The frame of a nutrunner's measuring section carries 35 N m of reaction and 1.6 kg of gearbox and motor to the flange ahead; 800 are made a year, and a like tool stands 50 mm away. From its front face it receives a 31.97 mm pilot 4.5 mm long, two M8 screws on a 50 mm circle, a 32 mm bearing at 6.5 to 15.5 mm with a circlip ahead, a 30 mm stack from 17 mm, and a 30 mm bearing at 94 to 101 mm; an M35 x 1 left-hand nut grips it from 108 mm, and an octagon socket, 30.2 mm across flats and 6 mm deep, begins at 116 mm. On top, 45 degrees from the M8 screws, sits a saddle of 19 mm radius with M3 screws at 42 and 62 mm, coil leads at 52 mm and a 5.9 x 2.9 mm sensor at 28.5 mm.

Bearings and stack must enter from one end, so the bore steps down from the front: 32 mm, then 30 mm, then a floor at 101 mm with a 26 mm opening. All of it is turned from C45 bar, with a groove for the circlip.

The saddle sets the outside at 38 mm. That leaves a 4 mm wall, enough for the M3 threads. The flange is 12 mm thick, one and a half diameters of M8 thread. A round flange would be 65 mm across and hit the next tool, so it is milled to a lozenge 38.2 mm wide.

At the rear, a 32 mm neck lets the thread run out. Its wall is still 3 mm, and 35 N m gives only about 10 MPa there. The octagon is 30.1 mm across flats, 0.05 mm clear on each side, and 5.7 mm long, so it does not bottom. Slots of 12 x 5 mm and 6 x 3 mm pass the leads and the sensor.

CAD program (CadQuery, mm):

```python
"""Transducer tube, with its front face at z = 0, its rear toward +Z and its top toward +X.
The stations below count from 10 mm ahead of that face."""

import math
import cadquery as cq

FLANGE_ROLL = 45
BREAK, LEAD_IN = 0.3, 0.5
M3 = 3
B6002 = (15, 32, 9)
B6903 = (17, 30, 7)
WIDE_CLIP_SLOT = 1.3
GROOVE_32 = 33.7
FLANGE_JOINT, FLANGE_REAR, FLANGE_D, FLANGE_WAIST, EAR_WIDTH, EAR_R = 10, 22, 65, 38.2, 14, 1
BOLT_D = 8
BOLT_CIRCLE = 50
TUBE_D, TUBE_REAR, TUBE_NECK_D = 38, 114, 32
NUT_FRONT = 118
LEFT_THREAD = 35
MODULE_JOINT, OCTAGON, OCTAGON_LENGTH, OCTAGON_CORNERS = 126, 30.2, 6, 32.2
TUBE_END, TUBE_END_BORE = MODULE_JOINT + OCTAGON_LENGTH - 0.3, 26
FRONT_BEARING = 16.5
REAR_BEARING = 104
CARTRIDGE_FLOAT = 0.3
COIL_WIDTH = 10
SPACER_LENGTH = 19
SPACERS = [REAR_BEARING - SPACER_LENGTH - k * (SPACER_LENGTH + COIL_WIDTH) for k in (2, 1, 0)]
TUBE_STEP, TUBE_FLOOR = SPACERS[0] + 2 * CARTRIDGE_FLOAT, REAR_BEARING + B6903[2]
PICKUP_AT = 38.5
PICKUP_SLOT = (6, 3)
LEAD_SLOT, LEAD_SLOT_AT = (12, 5), 62
SADDLE_SCREWS = (52, 72)


def polar(radius, angle):
    return radius * math.cos(math.radians(angle)), radius * math.sin(math.radians(angle))


def tangent_angle(point, radius):
    """Where the line from a point above the X axis touches the circle about the origin, on the side away from +X."""
    return math.degrees(math.atan2(point[1], point[0]) + math.acos(radius / math.hypot(*point)))


def turned(corners):
    """A round solid about Z. Corners are (radius, station)."""
    return (
        cq.Workplane("XZ", origin=(0, 0, -FLANGE_JOINT))
        .polyline(corners)
        .close()
        .revolve(360, (0, 0), (0, 1))
    )


def flange():
    """A lozenge round the tube, with its ears on X before it is rolled."""
    cx, cy = math.sqrt(FLANGE_D**2 - EAR_WIDTH**2) / 2, EAR_WIDTH / 2
    tx, ty = polar(FLANGE_WAIST / 2, tangent_angle((cx, cy), FLANGE_WAIST / 2))
    return (
        cq.Workplane("XY")
        .moveTo(cx, -cy)
        .threePointArc((FLANGE_D / 2, 0), (cx, cy))
        .lineTo(tx, ty)
        .threePointArc((0, FLANGE_WAIST / 2), (-tx, ty))
        .lineTo(-cx, cy)
        .threePointArc((-FLANGE_D / 2, 0), (-cx, -cy))
        .lineTo(-tx, -ty)
        .threePointArc((0, -FLANGE_WAIST / 2), (tx, -ty))
        .close()
        .extrude(FLANGE_REAR - FLANGE_JOINT)
        .edges("|Z")
        .edges(">X or <X")
        .fillet(EAR_R)
        .faces(">Z")
        .workplane(origin=(0, 0, 0))
        .pushPoints([(BOLT_CIRCLE / 2, 0), (-BOLT_CIRCLE / 2, 0)])
        .hole(BOLT_D)
        .rotate((0, 0, 0), (0, 0, 1), FLANGE_ROLL)
    )


MALE_OCTAGON = OCTAGON - 0.1

outside = turned([
    (0, FLANGE_JOINT),
    (TUBE_D / 2, FLANGE_JOINT),
    (TUBE_D / 2, TUBE_REAR - LEAD_IN),
    (TUBE_D / 2 - LEAD_IN, TUBE_REAR),
    (TUBE_NECK_D / 2, TUBE_REAR),
    (TUBE_NECK_D / 2, NUT_FRONT),
    (LEFT_THREAD / 2, NUT_FRONT),
    (LEFT_THREAD / 2, MODULE_JOINT - 0.6),
    (LEFT_THREAD / 2 - 0.6, MODULE_JOINT),
    (OCTAGON_CORNERS / 2, MODULE_JOINT),
    (OCTAGON_CORNERS / 2, TUBE_END - 1.5),
    (OCTAGON_CORNERS / 2 - 1.5, TUBE_END),
    (0, TUBE_END),
])

clip_rear = FRONT_BEARING - CARTRIDGE_FLOAT
inside = turned([
    (0, FLANGE_JOINT),
    (B6002[1] / 2 + LEAD_IN, FLANGE_JOINT),
    (B6002[1] / 2, FLANGE_JOINT + LEAD_IN),
    (B6002[1] / 2, clip_rear - WIDE_CLIP_SLOT),
    (GROOVE_32 / 2, clip_rear - WIDE_CLIP_SLOT),
    (GROOVE_32 / 2, clip_rear),
    (B6002[1] / 2, clip_rear),
    (B6002[1] / 2, TUBE_STEP),
    (B6903[1] / 2 + BREAK, TUBE_STEP),
    (B6903[1] / 2, TUBE_STEP + BREAK),
    (B6903[1] / 2, TUBE_FLOOR),
    (TUBE_END_BORE / 2, TUBE_FLOOR),
    (TUBE_END_BORE / 2, TUBE_END),
    (0, TUBE_END),
])

octagon_waste = (
    cq.Workplane("XY", origin=(0, 0, MODULE_JOINT - FLANGE_JOINT))
    .transformed(rotate=(0, 0, 180 / 8))
    .circle(OCTAGON_CORNERS / 2 + 1)
    .polygon(8, MALE_OCTAGON / math.cos(math.pi / 8))
    .extrude(OCTAGON_LENGTH)
)

# Ways for the coils' leads and the pickup, and the saddle's threads
wall = (TUBE_D - B6903[1]) / 2
ways = (
    cq.Workplane(cq.Plane((TUBE_D / 2, 0, LEAD_SLOT_AT - FLANGE_JOINT), (0, 0, 1), (1, 0, 0)))
    .slot2D(*LEAD_SLOT)
    .pushPoints([(PICKUP_AT - LEAD_SLOT_AT, 0)])
    .slot2D(*PICKUP_SLOT)
    .pushPoints([(z - LEAD_SLOT_AT, 0) for z in SADDLE_SCREWS])
    .circle(M3 / 2)
    .extrude(-wall - 1)
)

result = outside.union(flange()).cut(inside).cut(octagon_waste).cut(ways)
```
